Two rotors of a 47.5 g quadcopter turn anticlockwise seen from above, and this is their propeller, 400,000 a year. It goes on a plain 1.0 mm motor shaft that stands from z 7.5 to 12.5 mm above the arm's seam, over a pod ending at z 8.5, and a guard's struts leave a radius of 25 mm free at z 14. Each must lift 12 g in hover near 24,000 rpm and 26 g at 34,000 rpm, and survive striking furniture and fingers.

Polypropylene bends where a stiffer plastic would chip, and injection moulding gives a twisted blade at no extra cost per piece.

Two blades reach 22.4 mm, which leaves 2.6 mm inside the free radius. The chord is widest, 8.5 mm, at 11 to 14 mm out. The blade angle falls from 42° at the root to 10° at the tip, which keeps the pitch near 25 mm over the outer half: 2π x 14 x tan 16° = 25 mm. Edges are 0.5 mm thick and the middle up to 0.85 mm, thin for the air but still mouldable.

The hub grips the plain shaft by a 0.97 mm bore with limits of +0.015 and -0.045 mm, so the loosest bore still has 0.015 mm of interference on a 1.0 mm shaft. It is closed at z 12.5, where the shaft's end sets the height. That leaves 0.9 mm between hub and pod. The blades join above the bore, where the 3.9 mm hub is solid.

CAD program (CadQuery, mm):

```python
"""Propeller A."""

import math
import cadquery as cq

LEAD_IN = 0.3
MOTOR_TOP = 7.5
SHAFT_D = 1
SHAFT_L = 5
BLADE = [(1, 2.6, 42), (2.6, 4, 37), (5, 6, 29), (8, 7.7, 23), (11, 8.5, 19), (14, 8.5, 16), (17, 7.7, 13.5), (19.3, 6.4, 12), (21, 4.7, 11), (22, 2.8, 10.5), (22.4, 1, 10)]
BLADE_Z, BLADE_CONE, BLADE_T, BLADE_EDGE, CAMBER = 14, 1.5, 0.85, 0.5, 0.05
HUB_D, HUB_NECK, HUB_BOTTOM, HUB_TOP = 3.9, 3.2, 9.4, 17.3
HUB_BORE = SHAFT_D - 0.03


def tan(angle):
    return math.tan(math.radians(angle))


def polar(radius, angle):
    return radius * math.cos(math.radians(angle)), radius * math.sin(math.radians(angle))


def blade_line(radius, chord, angle):
    """Trailing edge, middle and leading edge of the blade's camber line, as (y, z)."""
    y, z = polar(chord / 2, angle)
    height = BLADE_Z + radius * tan(BLADE_CONE)
    return (-y, height - z), (0, height + CAMBER * chord), (y, height + z)


def blade_section(radius, chord, angle):
    (ay, az), (by, bz), (cy, cz) = blade_line(radius, chord, angle)
    stretch = 1 / math.cos(math.radians(angle))
    edge, middle = BLADE_EDGE / 2 * stretch, min(BLADE_T, BLADE_EDGE + chord / 8) / 2 * stretch
    return (
        cq.Workplane("YZ", origin=(radius, 0, 0))
        .moveTo(ay, az + edge)
        .threePointArc((by, bz + middle), (cy, cz + edge))
        .lineTo(cy, cz - edge)
        .threePointArc((by, bz - middle), (ay, az - edge))
        .close()
        .val()
    )


def propeller(hand):
    """hand 1 turns anticlockwise, seen from above."""
    blade = cq.Workplane(obj=cq.Solid.makeLoft([blade_section(*row) for row in BLADE]))
    points = [(HUB_BORE / 2 + 0.2, HUB_BOTTOM), (HUB_NECK / 2, HUB_BOTTOM), (HUB_D / 2, BLADE_Z - 1.4), (HUB_D / 2, BLADE_Z + 1.5), (HUB_D / 2 - 0.05, HUB_TOP),
              (HUB_BORE / 2, HUB_TOP), (HUB_BORE / 2 - 0.1, HUB_TOP - 0.1), (0, HUB_TOP - 0.1), (0, MOTOR_TOP + SHAFT_L), (HUB_BORE / 2, MOTOR_TOP + SHAFT_L),
              (HUB_BORE / 2, HUB_BOTTOM + LEAD_IN)]
    section = (
        cq.Sketch()
        .polygon(points + points[:1])
        .vertices(cq.selectors.NearestToPointSelector((HUB_D / 2 - 0.05, HUB_TOP, 0)))
        .fillet(1.3)
    )
    prop = (
        cq.Workplane("XZ")
        .placeSketch(section)
        .revolve(360, (0, 0, 0), (0, 1, 0))
        .union(blade)
        .union(blade.rotate((0, 0, 0), (0, 0, 1), 180))
    )
    if hand > 0:
        return prop
    return prop.mirror("XZ")


result = propeller(1)
```
